A plate is needed between a drone's lift motor and the dished plastic mount beneath it, 600 a year. The mount is open on top and soft when warm. Your part should stiffen it and draw heat out of the motor.

All positions are from the motor's axis. The mount has a ledge from 60.6 to 69.4 mm diameter, 1.5 mm below its rim, and four posts on a 55 mm circle at 45 degrees for 2.2 mm tapping screws.

The motor's foot is 42 across and should end level with the rim. It takes four M3 screws from below on a 32 mm circle, also at 45 degrees. Between them are four 8 mm air holes on a 31 mm circle. The shaft's end and its clip, 11 mm across, hang below the foot. Three motor leads and cooling air must get past.

Thrust is 27 N upward, torque 0.65 N m, at up to 8,200 rpm.

A dish without a lid flexes; a lid fixed all round its edge makes it a box. So the deck is a full disc of 69 mm that lies on the ledge, bonded there and screwed to the four posts. The ledge offers about 855 mm² of bond, so 27 N of thrust pulls on it with only 0.03 MPa.

I use 6061 aluminium, 1.5 mm thick, which brings the top level with the rim. The motor bolts to it metal on metal, so the screws stay tight and heat spreads across the whole disc. Plastic under the motor's foot would do neither.

The openings follow the motor. A 14 mm bore clears the shaft's clip, and four 8 mm holes continue its air holes. Four slots, 18 x 8 mm, lie outside the foot at a radius of 25.3 mm. They pass the leads and air, and still end inside the ledge.

Everything is flat, so one laser cut makes the piece, and tumbling takes off the edges that leads could chafe on.

CAD program (CadQuery, mm):

```python
"""Motor deck. Bonded and screwed into the mount. The motor is screwed to it metal on metal, and it spreads the motor's heat."""

import math
import cadquery as cq

POD_DECK = 1.5
POD_DECK_D = 69
DECK_BORE, DECK_SLOT, DECK_SLOT_R = 14, (18, 8), 25.3  # for the shaft's end, and for the leads and the cooling air
COVER_PCD = 55
MOTOR_PCD = 32
M3_CLEAR = 3.4
M2_CLEAR = 2.4


def circle_of(pcd, count=4, start=45):
    return [(pcd / 2 * math.cos(a), pcd / 2 * math.sin(a)) for a in (math.radians(start + k * 360 / count) for k in range(count))]


LIFT_VENTS = (circle_of(31, 4, 0), 8)

deck = (
    cq.Workplane("XY")
    .circle(POD_DECK_D / 2)
    .circle(DECK_BORE / 2)
    .extrude(POD_DECK)
)
for places, d in ((circle_of(MOTOR_PCD), M3_CLEAR), (circle_of(COVER_PCD), M2_CLEAR), LIFT_VENTS):
    deck = deck.cut(cq.Workplane("XY").pushPoints(places).circle(d / 2).extrude(POD_DECK))
deck = deck.cut(
    cq.Workplane("XY")
    .polarArray(DECK_SLOT_R, 0, 360, 4)
    .slot2D(*DECK_SLOT, angle=90)
    .extrude(POD_DECK)
)

result = deck
```
